Please draw the face of our spraying drone: a shell that carries the cameras and lamps. Datum: the centre of the front crossmember, y forward, z up.

- Upper shell: its rim is at z = 41; stop 0.6 mm below it. Lower shell: below z = -41, its rim reaching x = ±138 and y = 140, with screws coming up at (±150, 108).
- Crossmember: as tall as you are. Its front edge slants from (±115, 45) out to the hinge forks, which reach y = 83.5 from x = ±192 outward.
- A board tray just above your underside reaches x = ±130 and y = 128; its posts come up from the lower shell. It is in place before you slide on from the front.
- Stereo camera: two 12 mm eyes at x = ±51, z = 27, looking straight ahead; M3 screws at x = ±28, same height.
- Two lamps at x = ±158, z = 8, facing 10° outward: M3 screws 20 mm above and below centre, cable in the middle.
- Pilot camera, hung below: M3 screws at (±14, 152), cable at (0, 152).

The heaviest item is 115 g. Sun, crop chemicals, daily hosing. 30,000 a year.

The loads are small, so weather decides the material: ASA keeps its colour and toughness in the sun. It is injection-moulded with a 2.5 mm wall throughout.

The lamps want faces turned 10° outward and the stereo camera wants to sit further forward. The shell is therefore a faceted band with a beak in the middle, reaching about y = 194. Flat facets give each unit a plain seat.

The eyes look straight ahead although the wall slopes, so their 12.4 mm holes run along y. Each needs a slide in the mould. Lamp and stereo screw holes stand square to their own facets and are drilled afterwards.

The underside is cut away to x = ±132 and y = 134. That clears the board tray and its posts, and leaves a strip at the front for the pilot camera. Two bosses at (±150, 108) take tapping screws from below, so the screws that hold the cover don't show on the face.

The back follows the crossmember's slanting edge, about 1.3 mm clear of it at the underside and under 3 mm at the rim, where the mould's draft widens the gap. Cut straight across ahead of the hinge forks, at y = 88, the underside would stop 15 to 31 mm short of that edge from x = ±138 to ±170, and the hose would reach the board tray. The band's front runs straight down to the underside, so that it covers the lower shell's rim. Sloped inward like the sides, it would leave slots up to 3 mm wide over that shell's front corners.

The cover still doesn't make the nose watertight: the hinge forks are open between their flanges just outside its sides, and the gap at its back isn't sealed. Some water will reach the board tray and the plugs of the lamps and cameras, so the board must be coated, and its plugs and theirs sealed, before the drone is hosed.

CAD program (FreeCAD, mm):

```python
"""Front cover."""

import math
import FreeCAD as App
import Part
from FreeCAD import Vector

SIDES = (1, -1)
WALL = 2.5  # of moulded shells
FRAME_H = 41
COVER_BAND = (((194, 52, 41), 11, -3), ((177, 140, 41), 80, -3), ((190, 52, -26), 11, -40), ((0, 0, -41), 90, -90))  # the front runs straight down, over the lower shell's rim
COVER_BEAK = (((56, 176, 41), 35, -3), ((0, 194, 41), 90, -3), ((0, 192, 12), 90, -20), ((54, 174, 5), 35, -18), ((0, 0, -41), 90, -90), ((0, 120, 0), -90, 0))
COVER_BACK = (((0, 46.5, -FRAME_H - 1), -90, 1), ((115, 46.5, -FRAME_H - 1), -math.degrees(math.atan(2)), 1))  # the cut for the crossmember, 1.5 ahead of its front edge
COVER_BOLT = (150, 108)
SEAM_Z = FRAME_H - 0.6
LAMP_AT = (158, 143, 8)
STEREO_AT = (51, 185, 27)
EYE_D = 12
CAMERA_SCREW = (14, 152)
ABOVE_RIM = ((0, 0, 60), 90, 90)


def normal(heading, rise):
    h, r = math.radians(heading), math.radians(rise)
    return Vector(math.cos(r) * math.cos(h), math.cos(r) * math.sin(h), math.sin(r))


def trimmed(shape, facets, inset=0):
    """The shape cut back to the facets and their mirror images, each moved in by inset."""
    for point, heading, rise in facets:
        n = normal(heading, rise)
        for side in SIDES if abs(n.x) > 1e-6 else (1,):
            out = Vector(side * n.x, n.y, n.z)
            origin = Vector(side * point[0], point[1], point[2]) - out * inset
            outside = Part.makeBox(4000, 4000, 4000, Vector(-2000, -2000, 0))
            place = App.Placement(origin, App.Rotation(Vector(0, 0, 1), out))
            shape = shape.cut(outside.transformed(place.toMatrix()))
    return shape


def faceted(facets, r, inset=0):
    """A block trimmed to the facets and their mirror images, edges blended to r, and thinned by inset all round."""
    block = Part.makeBox(1400, 1400, 1400, Vector(-700, -700, -700))
    core = trimmed(block, facets, r).Solids[0]
    return core.makeOffsetShape(r - inset, 0.0001, join=0)


def on_facet(facet, near, side=1):
    """The point on the facet nearest to near, and the facet's outward normal there."""
    n = normal(*facet[1:])
    p = Vector(*near) - n * (Vector(*near) - Vector(*facet[0])).dot(n)
    return Vector(side * p.x, p.y, p.z), Vector(side * n.x, n.y, n.z)


def cover_skin(inset=0):
    band = faceted((*COVER_BAND, ABOVE_RIM, ((0, 30, 41), -90, -3)), 6, inset)
    beak = faceted((*COVER_BEAK, ((0, 0, 55), 90, 90)), 6, inset)
    return band.fuse(beak).removeSplitter()


def bore(at, out, d, depth):
    return Part.makeCylinder(d / 2, depth + 1, at + out, -out)


def tapered(d, height, draft, at, along=Vector(0, 0, 1)):
    """A round pin of diameter d at its start, narrowing by the draft."""
    return Part.makeCone(d / 2, d / 2 - height * math.tan(math.radians(draft)), height, at, along)


def eye_holes():
    # both look straight ahead
    x, y, z = STEREO_AT
    return [tapered(EYE_D + 0.4, 80, -0.6, Vector(side * x, y - 20, z), Vector(0, 1, 0)) for side in SIDES]


def cover_bores():
    bores = []
    for side in SIDES:
        p, n = on_facet(COVER_BAND[1], LAMP_AT, side)
        up = n.cross(Vector(0, 0, 1).cross(n))
        up.normalize()
        bores += [bore(p + up * y, n, d, 4) for y, d in ((-20, 3.4), (0, 12), (20, 3.4))]
    p, n = on_facet(COVER_BEAK[1], (0, 194, STEREO_AT[2]))
    bores += [bore(p + Vector(x, 0, 0), n, 3.4, 4) for x in (-28, 28)]
    return bores


def front_cover_moulding():
    cover = cover_skin().cut(cover_skin(WALL))
    cover = cover.cut(Part.makeBox(500, 500, 30, Vector(-250, -250, SEAM_Z)))
    for hole in eye_holes():
        cover = cover.cut(hole)
    cover = trimmed(cover, COVER_BACK)

    opening = Part.makeBox(264, 134, WALL + 2, Vector(-132, 0, -FRAME_H - 1))
    corners = [e for e in opening.Edges if abs(e.Vertexes[0].Z - e.Vertexes[1].Z) > 1]
    cover = cover.cut(opening.makeFillet(8, corners))

    x, y = CAMERA_SCREW
    for d, at_x in ((3.4, x), (3.4, -x), (12, 0)):
        cover = cover.cut(Part.makeCylinder(d / 2, WALL, Vector(at_x, y, -FRAME_H)))

    x, y = COVER_BOLT
    for side in SIDES:
        cover = cover.fuse(tapered(7.5, 10, 1, Vector(side * x, y, -FRAME_H + 1)))
    cover = cover.removeSplitter()
    for side in SIDES:
        cover = cover.cut(tapered(2.3, 9, 0.6, Vector(side * x, y, -FRAME_H)))
    return cover


cover = front_cover_moulding()
for hole in cover_bores():
    cover = cover.cut(hole)

result = cover.removeSplitter()
Part.show(result)
```
